A drone's washing module hangs from this part, which slides aft into a groove under the belly and comes off by hand. Datum: the flat pad on top of the module's gimbal, at the gimbal's centre.

- The pad has M3 threads at ±8 across, ±31 along. M4 threads lie deeper, at ±6 across on the centre.
- The groove has 60° flanks and its roof is 6.3 up. Carried down to pad level, it is 29.2 wide 38 aft of the datum, and widens forward by 5° a side.
- The groove's block ends in a flat face 71 forward. The module is home when it stops there.
- Two sprung 3 mm pins point inward, 64 forward and 4.5 up. Their tips rest 22.2 from the centreline and can retreat 5.
- The belly is 10 above the pad.

It carries about 4 kg, 3 g landings and 8 N m of tilting torque. Wet and gritty. 120 a year.

The groove gives me the flanks: a 6 mm plate with 60° sides that widen by 5° a side, 0.1 mm smaller than the groove. The taper earns its keep in use. About 40 mm short of home the plate already fits through the groove's mouth, but its top edges are still 1.2 mm a side too wide to rise past the resting pins. About 60 mm short they clear the pins too, so the module is lifted in there and pushed back, not threaded in from the end.

I mill it from 6061 and hard anodise it, since grit will be rubbed along the flanks. It is 113 long. A lip 40 wide and 3 high stands up at the front and lands on the block's face, so the wedge never jams to make the stop.

Each pin drops 3.8 mm into a notch 4 mm wide, which leaves 0.5 either side. The notch walls are square to the travel, so a pull cannot cam the pin out.

Screw heads sit on seats 2.6 mm below the top. Two windows between the screw rows and one ahead of them take out weight.

The model, in CadQuery:

```python
"""Slide plate, where it sits in the drone: Y forward, Z up. The brief's datum lies at (0, -10, 251)."""

from math import radians, tan
import cadquery as cq

SIDES = (1, -1)
CLEAR = {2: 2.4, 2.2: 2.6, 2.9: 3.4, 3: 3.4, 4: 4.5, 5: 5.3}


def mirrored(*points):
    return [(side * x, y) for x, y in points for side in SIDES]


NECK_Y = -10
PAD_SIZE = (36, 76)
PAD_SCREWS = mirrored((8, 31), (8, -31))
FORK_SCREW = 6
DOVETAIL_Z = (251, 257)
DOVETAIL_NECK = 14.5
DOVETAIL_TAPER = 5
ADAPTER_Y = (-76, 61)
ADAPTER_HALF = 36
CATCH_Y = 54
CATCH_Z = 255.5
CATCH_REACH = 13.8

SLIDE_Y, SLIDE_LIP, SLIDE_CHAMFER = (NECK_Y - PAD_SIZE[1] / 2, ADAPTER_Y[1] + 4), (20, 3), 3


def dovetail(y):
    """A 60 degree dovetail that widens forward like a wedge: the module is lifted into it 60 short of home, where it clears the resting pins."""
    low, high = DOVETAIL_Z
    neck = DOVETAIL_NECK + (y - SLIDE_Y[0]) * tan(radians(DOVETAIL_TAPER))
    top = neck + (high - low) / tan(radians(60))
    return [(top, high), (neck, low), (-neck, low), (-top, high)]


FORK_SCREWS = mirrored((FORK_SCREW, 0))
SLIDE_SEAT, NOTCH_FLOOR, NOTCH_W, HEAD_ROOM = DOVETAIL_Z[1] - 2.6, CATCH_Z - 1.8, 4, {3: 6.2, 4: 8.2}
NOTCH_X = ADAPTER_HALF - CATCH_REACH - 0.5
SLIDE_WINDOWS = [(9, (-34, -18)), (9, (-2, 14)), (14, (28, 52))]
NECK_SCREWS, SLIDE_FORK_SCREWS = ([(x, y + NECK_Y) for x, y in points] for points in (PAD_SCREWS, FORK_SCREWS))


def make_slide_plate():
    """Its flanks push the pins of both catches back. The lip lands on the adapter's nose, and each pin drops 3.8 into a square notch that clears it by 0.5 either way."""
    (low, high), (tail, nose) = DOVETAIL_Z, SLIDE_Y
    plate = (
        cq.Workplane("XZ", origin=(0, tail, 0))
        .polyline(dovetail(tail)).close()
        .workplane(offset=tail - nose)
        .polyline(dovetail(nose)).close()
        .loft(ruled=True)
    )
    lip = cq.Workplane("XY", origin=(0, ADAPTER_Y[1], high)).box(
        2 * SLIDE_LIP[0], nose - ADAPTER_Y[1], SLIDE_LIP[1], centered=(True, False, False)
    )
    chamfer = (
        cq.Workplane("YZ")
        .polyline([(tail, high - SLIDE_CHAMFER), (tail + SLIDE_CHAMFER, high), (tail, high)]).close()
        .extrude(20, both=True)
    )
    plate = plate.union(lip).cut(chamfer)

    for points, d in ((NECK_SCREWS, 3), (SLIDE_FORK_SCREWS, 4)):
        holes = cq.Workplane("XY", origin=(0, 0, low)).pushPoints(points).circle(CLEAR[d] / 2).extrude(6)
        heads = cq.Workplane("XY", origin=(0, 0, SLIDE_SEAT)).pushPoints(points).circle(HEAD_ROOM[d] / 2).extrude(3)
        plate = plate.cut(holes).cut(heads)

    notches = (
        cq.Workplane("XY", origin=(0, 0, NOTCH_FLOOR))
        .pushPoints(mirrored((NOTCH_X + 5, CATCH_Y)))
        .slot2D(10 + NOTCH_W, NOTCH_W)
        .extrude(high - NOTCH_FLOOR)
    )
    plate = plate.cut(notches)

    for half, (back, front) in SLIDE_WINDOWS:
        window = (
            cq.Workplane("XY", origin=(0, back, low))
            .box(2 * half, front - back, high - low, centered=(True, False, False))
            .edges("|Z").fillet(6)
        )
        plate = plate.cut(window)
    return plate


result = make_slide_plate()
```
